Each line terminal of a surge protector needs a conductor from its wire clamp to the socket for a plug-in blade. Distances run outward from the base's middle, heights from its back.

- Socket: a bronze clip 5 mm wide, standing on a flat 2.4 mm long, at 18.9 mm and 9.5 mm high.
- Clamp: a steel cage from 31 to 39 mm, 5.1 mm clear inside, slips on from outside. It presses the wire up against your part at height 24 mm, with 1,500 N. The M4 screw stands on top at 35 mm and adds 100 N of driver thrust.
- Base: walls end at 12.65 mm and start again at 29.3 mm. A ledge at height 24 mm, from 39.1 to 41.6 mm, can carry the outer end. The seat below will follow your part.

The wire entry opens at 45 mm and must stay finger-safe. A fault passes about 64,000 A²s. Air is −40 to 85 °C. We need 400,000 a year.

Clamp and socket lie 14.5 mm apart in height with a wall between them, so the conductor is a Z: a foot for the clip, a riser inside the wall and a tongue through the cage. Blanked and folded from one brass strip, it has no joint of its own. It is tinned once the clip is welded on.

The strip is 4.8 mm wide, which leaves 0.15 mm on each side in the cage. Its thickness follows from the driver's thrust. Between riser and ledge the tongue spans 11.4 mm, so it bends with 100 × 6.55 × 4.85/11.4 = 279 Nmm. At 1.5 mm thick that is 279/1.8 = 155 MPa, against a yield of about 330 MPa; at 1 mm it would be 348 MPa.

The 7.2 mm² section also carries the fault: 64,000 × 6.2e-8/((7.2e-6)² × 3.2e6) = 24 K of warming.

The tongue ends at 40.6 mm. That puts 1.5 mm of it on the ledge and keeps its tip 4.4 mm inside the wire entry.

CAD program (OpenSCAD, mm):

```openscad
// Line contact.

$fn = 96;

PLAY = 0.2;
WALL = 1.5;
CROSS_WALL = 12;
TERMINAL_Y = 35;
SOCKET_Z = 9.5;
CAGE_LENGTH = 8;
CAGE_BACK = TERMINAL_Y - CAGE_LENGTH / 2;
TOWER_BACK = CAGE_BACK - PLAY - WALL;
BAR_END = CROSS_WALL + 0.8;

LINE_BAR = 1.5;
LINE_BEND = 1.2;
LINE_TONGUE = 4.8;
LINE_UNDER = 24;
LINE_TIP = 40.6;
LINE_RISER = TOWER_BACK - 0.1;

function heading(a, b) = atan2(b.y - a.y, b.x - a.x);
function left(angle) = [-sin(angle), cos(angle)];

// Arc at corner b of a centre line, shifted to its left by side
function bend(a, b, c, radius, side) =
    let (
        start = heading(a, b),
        u = (b - a) / norm(b - a),
        v = (c - b) / norm(c - b),
        turn = atan2(cross(u, v), u * v),
        turn_side = sign(turn),
        centre = b - u * radius * tan(abs(turn) / 2) + turn_side * radius * left(start),
        steps = ceil($fn * abs(turn) / 360)
    )
    [for (i = [0:steps]) centre + (side - turn_side * radius) * left(start + turn * i / steps)];

// Centre line with rounded corners, shifted to its left by side
function strip_edge(path, radius, side) =
    let (last = len(path) - 1)
    [
        path[0] + side * left(heading(path[0], path[1])),
        for (i = [1:last - 1]) each bend(path[i - 1], path[i], path[i + 1], radius, side),
        path[last] + side * left(heading(path[last - 1], path[last]))
    ];

function reversed(points) = [for (i = [len(points) - 1:-1:0]) points[i]];

// Sheet bent along a centre line in the XZ plane.
module bent_strip(path, thickness, radius, width, at = 0) {
    translate([0, at + width / 2, 0])
        rotate([90, 0, 0])
            linear_extrude(width)
                polygon(concat(
                    strip_edge(path, radius + thickness / 2, thickness / 2),
                    reversed(strip_edge(path, radius + thickness / 2, -thickness / 2))
                ));
}

// From the tip of the tongue, down behind the cage, to the foot that carries the socket.
function bar_path() =
    let (
        high = LINE_UNDER + LINE_BAR / 2,
        low = SOCKET_Z - LINE_BAR / 2,
        riser = LINE_RISER - LINE_BAR / 2
    )
    [[LINE_TIP, high], [riser, high], [riser, low], [BAR_END, low]];

// The current bar of one pole; x runs out from the middle of the base
bent_strip(bar_path(), LINE_BAR, LINE_BEND, LINE_TONGUE);
```
